This is the inboard beam of a drone's folding arm. Distances run outward from the aircraft's centre. Two clamp halves with eight-sided troughs, 38 mm across flats, grip it from 87 to 147 mm, each with a 5.7 mm peg at 117, above and below. A moulded hinge piece covers it from 311 to a stop at 378.5. That piece has 4 mm rivets on top at 329 and 359 and on both sides at 324 and 350, and a 12 mm port on top at 344. The rotor, at 814 mm, lifts with up to 150 N and must stay upright. Two 4 mm leads and a 2 mm lead lie slack inside. Rain and pesticide get in and must run out. We need 1,200 a year.

The worst bending is at the clamp's mouth: 150 N x (814 - 147) mm = 100 N·m. An eight-sided 6061-T6 extrusion with a 1.2 mm wall has a second moment of about 26,000 mm⁴, so the stress is 73 MPa against a yield of 240. The tube weighs under 120 g. The flats fit the troughs and stop the arm from rolling, which a round tube would leave to friction.

Because the section comes from the extrusion, each piece is only sawn, drilled in a jig, deburred and anodised. An abrasive brush drawn through the bore clears the ends and all ten holes inside, where a burr would cut into the slack leads. The tube starts at 80 mm, 7 mm inboard of the clamp, and ends on the hinge piece's stop. Two 6 mm holes take the clamp's pegs, six of 4.1 mm take the rivets, and one of 12 mm continues the port. A 3 mm hole underneath at 290 mm, just before the hinge piece, drains the tube. Corners of R4 outside and R2.8 inside keep the wall even.

The part in CadQuery (millimetres):

```python
"""Inner tube."""

import cadquery as cq

RIVET_HOLE = 4.1
CLAMP_R = 117  # the middle of a root clamp
PEG_D = 6
INNER_AF, INNER_WALL, INNER_CORNER, INNER_FROM = 38, 1.2, 4, 80
FOLD_R = 383
TUBE_STOP = -4.5
TOP_RIVETS = (-54, -24)
SIDE_RIVETS = (-59, -33)
PORT_X = -39
PORT_D = 12
WEEP_X, WEEP_D = 290, 3  # drains the inner tube


def octagon(across, corner):
    return (
        cq.Workplane("YZ", origin=(INNER_FROM, 0, 0))
        .polygon(8, across, circumscribed=True)
        .extrude(FOLD_R + TUBE_STOP - INNER_FROM)
        .edges("|X")
        .fillet(corner)
    )


def inner_tube_holes():
    top_rivets = (
        cq.Workplane("XY")
        .pushPoints([(FOLD_R + x, 0) for x in TOP_RIVETS])
        .circle(RIVET_HOLE / 2)
        .extrude(INNER_AF)
    )
    side_rivets = (
        cq.Workplane("XZ")
        .pushPoints([(FOLD_R + x, 0) for x in SIDE_RIVETS])
        .circle(RIVET_HOLE / 2)
        .extrude(INNER_AF, both=True)
    )
    port = cq.Workplane("XY").center(FOLD_R + PORT_X, 0).circle(PORT_D / 2).extrude(INNER_AF)
    pegs = cq.Workplane("XY").center(CLAMP_R, 0).circle(PEG_D / 2).extrude(INNER_AF, both=True)
    weep = cq.Workplane("XY").center(WEEP_X, 0).circle(WEEP_D / 2).extrude(-INNER_AF)
    return [top_rivets, side_rivets, port, pegs, weep]


def make_inner_tube():
    """Its origin is the aircraft's centre."""
    part = octagon(INNER_AF, INNER_CORNER).cut(
        octagon(INNER_AF - 2 * INNER_WALL, INNER_CORNER - INNER_WALL)
    )
    for hole in inner_tube_holes():
        part = part.cut(hole)
    return part


result = make_inner_tube()
```
